We need one half of a split clamp that holds the root of a quadcopter's arm, a round tube of 50 mm outside diameter, midway between two flat plates whose inner faces are 56 mm apart. From the tube's axis, M3 bolts pass through both plates and both halves at 29 mm to either side, and a 3 mm spring pin straight above or below the axis must be able to fix the tube's angle. Rotor thrust presses the tube against one half with up to 825 N, square to the plates; the aircraft flies in light rain, and 3200 halves are needed a year.

The half has to fill the space from tube to plate, so that the 825 N goes straight into the plate. I mill it from 6061-T6, 8 mm thick and 66 mm wide, and anodise it against the rain. Over 50 × 8 mm the tube's pressure is only about 2 MPa.

The half stops 0.3 mm short of the tube's axis. Two halves therefore leave a 0.6 mm gap, and the bolts grip the tube before the halves can meet. Under the tube 3 mm of metal is left, which holds the spring pin in a 3 mm hole. The bolt holes are 3.4 mm and have 2.3 mm of metal on each side.

The shape is symmetrical. Turned over, it is also the upper half, so one part serves every place.

The part in FreeCAD (millimetres):

```python
"""Root clamp. The lower half of a split clamp round the boom, whose axis is x."""

import FreeCAD as App
import Part
from FreeCAD import Vector

CLEAR = {3: 3.4, 4: 4.5}  # clearance holes, ISO 273 medium
PLATE_GAP = 56
CLAMP_W, CLAMP_T, CLAMP_GAP, CLAMP_BOLT_Y = 66, 8, 0.6, 29
BOOM_D = 50
KEY_D = 3


def drill(shape, at, way, diameter, depth):
    """A flat-bottomed hole from a point along a direction."""
    return shape.cut(Part.makeCylinder(diameter / 2, depth, at, way))


clamp = Part.makeBox(
    CLAMP_T, CLAMP_W, (PLATE_GAP - CLAMP_GAP) / 2,
    Vector(-CLAMP_T / 2, -CLAMP_W / 2, -PLATE_GAP / 2),
)
clamp = clamp.cut(Part.makeCylinder(BOOM_D / 2, CLAMP_T + 2, Vector(-CLAMP_T / 2 - 1, 0, 0), Vector(1, 0, 0)))
for y in (-CLAMP_BOLT_Y, CLAMP_BOLT_Y):
    clamp = drill(clamp, Vector(0, y, 0), Vector(0, 0, -1), CLEAR[3], PLATE_GAP)
clamp = drill(clamp, Vector(0, 0, 0), Vector(0, 0, -1), KEY_D, PLATE_GAP)

result = clamp
Part.show(result)
```
